A ball screw's fixed bearings need a housing, the same on all three axes of a desktop router. Datum: the face of the motor's plate, on the screw's axis, with z away from the motor.
- Plate: a recess 26 mm wide and 2.5 mm deep, with M4 screws that stand out 8 mm at x ±13.5, y ±9.
- Coupling: 20 mm in diameter, reaching to z 22. Its set screw at z 17 must be reached from the side, along y.
- Locknut: 13 mm across flats, from z 24.5 to 31.
- Bearing pair: 22 mm outside, from z 31 to 45. A cap with M3 screws at x ±13.5, y ±9 must always clamp it.

Room: x ±19 and y ±14, since one housing lies under a table and another runs in a carriage's channel, between its rail blocks. Thrust is 1,700 N either way. With 40 machines a year we need 120.

Bearing seat and spigot must share an axis, so the housing is milled from 6061 bar, 36 x 27 mm. The flat section fits the narrow side of the room and still leaves corners for the screws. Beside the 22 mm bearing seat the wall is 2.5 mm.

The body ends at z 44.7, so the bearing pair stands out 0.3 mm and the cap presses on it, never on the housing. At the other end of the pair a 2 mm lip with an 18 mm bore takes the thrust toward the motor and lets the locknut through. A 25.96 mm spigot centres the housing in its plate, and a 22 mm bore clears the coupling.

An 18 x 18 mm window goes through both broad sides at z 17, for the key. What remains there is about 420 mm² at the least, beside the ends of the M4 holes, so 1,700 N gives some 4 MPa.

CAD program (FreeCAD, mm):

```python
"""Thrust housing."""

import FreeCAD as App
import Part
from FreeCAD import Vector

UP = Vector(0, 0, 1)
DOWN = Vector(0, 0, -1)
BOTH = (-1, 1)
PITCH = {3: 0.5, 4: 0.7, 5: 0.8, 6: 1, 8: 1.25}  # ISO 261 coarse
TAP_DRILL = {3: 2.5, 4: 3.3, 5: 4.2, 6: 5, 8: 6.8}
LEAD_IN = 0.5
SHAFT_PLAY = 0.02  # comes off spigots
BEARING_D = 22
BEARING_W = 7
BEARING_LIP = 18
THRUST_W, THRUST_H, THRUST_L, SPIGOT_D, SPIGOT_L = 36, 27, 45, 26, 2
THRUST_WINDOW, THRUST_WINDOW_AT, THRUST_WINDOW_R = (18, 18), 17, 4.5  # reaches the coupling's set screw
CAP_NIP = 0.3  # the bearing pair stands out of its seat by more than its width can be under size, so the cap always clamps it
THRUST_FACE = THRUST_L - CAP_NIP
SPIGOT_FIT = SPIGOT_D - 2 * SHAFT_PLAY
THRUST_SCREWS = [(a * 13.5, b * 9) for a in BOTH for b in BOTH]
COUPLING_BORE = 22


def pilot(size, depth):
    """Diameter and depth of the drill that goes before a tap."""
    return TAP_DRILL[size], depth + round(2 * PITCH[size], 1)


def drilled(d, depth, into, at):
    return [Part.makeCylinder(d / 2, depth, Vector(*p), into) for p in at]


def tapped(size, depth, into, at):
    return drilled(size, depth, into, at) + drilled(*pilot(size, depth), into, at)


def bored(d, depth, into, at):
    lead_ins = [Part.makeCone(d / 2 + LEAD_IN, d / 2, LEAD_IN, Vector(*p), into) for p in at]
    return drilled(d, depth, into, at) + lead_ins


def cut_holes(part, table):
    """Cuts a table of hole patterns into the part."""
    for holes in table.values():
        for hole in holes:
            part = part.cut(hole)
    return part


THRUST_HOLES = {
    "coupling room": drilled(COUPLING_BORE, THRUST_L + SPIGOT_L - 2 * BEARING_W - 2, UP, [(0, 0, -SPIGOT_L)]),
    "plate screws": tapped(4, 10, UP, [(x, y, 0) for x, y in THRUST_SCREWS]),
    "lip": drilled(BEARING_LIP, 2 * BEARING_W + 2 - CAP_NIP, DOWN, [(0, 0, THRUST_FACE)]),
    "bearing seat": bored(BEARING_D, 2 * BEARING_W - CAP_NIP, DOWN, [(0, 0, THRUST_FACE)]),  # two 708A
    "cap screws": tapped(3, 8, DOWN, [(x, y, THRUST_FACE) for x, y in THRUST_SCREWS]),
}


def thrust_window():
    width, height = THRUST_WINDOW
    corner = Vector(-width / 2, -THRUST_H / 2, THRUST_WINDOW_AT - height / 2)
    window = Part.makeBox(width, THRUST_H, height, corner)
    return window.makeFillet(THRUST_WINDOW_R, [e for e in window.Edges if e.BoundBox.YLength > THRUST_H / 2
                                               and abs(e.Length - THRUST_H) < 1e-6])


housing = Part.makeBox(THRUST_W, THRUST_H, THRUST_FACE, Vector(-THRUST_W / 2, -THRUST_H / 2, 0))
spigot = Part.makeCylinder(SPIGOT_FIT / 2, SPIGOT_L, Vector(0, 0, -SPIGOT_L))
spigot = spigot.makeChamfer(LEAD_IN, [e for e in spigot.Edges if abs(e.CenterOfMass.z + SPIGOT_L) < 1e-6])
housing = housing.fuse(spigot).removeSplitter()
housing = housing.cut(thrust_window())
housing = cut_holes(housing, THRUST_HOLES)

result = housing.removeSplitter()
Part.show(result)
```
